A ram slides on a size 15 profile rail, 580 mm long and 15 mm wide, with M4 screws every 60 mm from 20 mm off its end. The rail's base must stand 12 mm in front of a flat upright plate, parallel to the stroke. Two carriages, 34 mm wide, run on it and leave 4.3 mm free above the rail's base. At full thrust each presses or pulls with about 675 N square to the plate and 409 N sideways. The plate offers two 6 mm dowels, 40 and 525 mm above the rail's lower end and 21 mm to the left of its centre. It also has six 6.6 mm holes for M6 screws from behind, 21 mm either side of the rail's centre and 10, 280 and 555 mm above its lower end. Five such supports are needed a year.

The rail is only as straight as what it is screwed to, so this is a solid bar, milled from 6061 and anodised black. The rail's seat, the shoulder beside it and the dowel holes are cut in one set-up, which makes them true to each other.

The bar is 60 x 605 mm and 12 mm thick under the rail. The shoulder stands 3 mm higher along one side: enough to push the rail against while its screws are tightened, yet 1.3 mm clear of the carriages.

Ten M4 threads go right through the 12 mm, three diameters deep. Six M6 threads, 21 mm either side of centre, take screws from behind the plate and miss the rail's own. One dowel hole is round and the other a slot, so a small error in their distance doesn't jam the bar.

The part in FreeCAD (millimetres):

```python
"""Riser bar. Its back lies on the plate at y = 0 and its front faces -y; z = 0 is the bar's lower end, 20 mm below the rail's."""

import FreeCAD as App
import Part
from FreeCAD import Vector

BACK = Vector(0, 1, 0)
RISER_W, RISER_Z, RISER_L = 60, 1000, 605
RISER_T, RISER_SHOULDER = 12, 3
RISER_SCREWS = [(x, z) for x in (-21, 21) for z in (30, 300, 575)]
RISER_DOWELS = [(-21, 60), (-21, 545)]
GUIDE_RAIL_Z, GUIDE_RAIL_L = 1020, 580
GUIDE_RAIL = 15
GUIDE_RAIL_PITCH = 60
GUIDE_RAIL_END = 20
GUIDE_RAIL_HOLES = range(GUIDE_RAIL_END, GUIDE_RAIL_L, GUIDE_RAIL_PITCH)
DOWEL_SLIP = 6.03
DOWEL_SLOT = 6.05
DOWEL_FLOAT = 1


def bore(x, z, d, depth):
    return Part.makeCylinder(d / 2, depth, Vector(x, -depth, z), BACK)


def dowel_slot(x, z, d, depth):
    r = d / 2
    low, high = z - DOWEL_FLOAT, z + DOWEL_FLOAT
    a, b = Vector(x - r, -depth, low), Vector(x + r, -depth, low)
    c, e = Vector(x + r, -depth, high), Vector(x - r, -depth, high)
    outline = Part.Wire([
        Part.Arc(a, Vector(x, -depth, low - r), b).toShape(),
        Part.LineSegment(b, c).toShape(),
        Part.Arc(c, Vector(x, -depth, high + r), e).toShape(),
        Part.LineSegment(e, a).toShape(),
    ])
    return Part.Face(outline).extrude(BACK * depth)


def riser_depth(x):
    return RISER_T + RISER_SHOULDER * (x > GUIDE_RAIL / 2)


RISER_HOLES = [*[bore(0, GUIDE_RAIL_Z - RISER_Z + z, 4, RISER_T) for z in GUIDE_RAIL_HOLES],
               *[bore(x, z, 6, riser_depth(x)) for x, z in RISER_SCREWS],
               bore(*RISER_DOWELS[0], DOWEL_SLIP, RISER_T),
               dowel_slot(*RISER_DOWELS[1], DOWEL_SLOT, RISER_T)]

riser = Part.makeBox(RISER_W, RISER_T, RISER_L, Vector(-RISER_W / 2, -RISER_T, 0))
shoulder = Part.makeBox(RISER_W / 2 - GUIDE_RAIL / 2, RISER_SHOULDER, RISER_L,
                        Vector(GUIDE_RAIL / 2, -RISER_T - RISER_SHOULDER, 0))  # the rail lies against this shoulder
riser = riser.fuse(shoulder).removeSplitter()
riser = riser.cut(RISER_HOLES)

result = riser
Part.show(result)
```
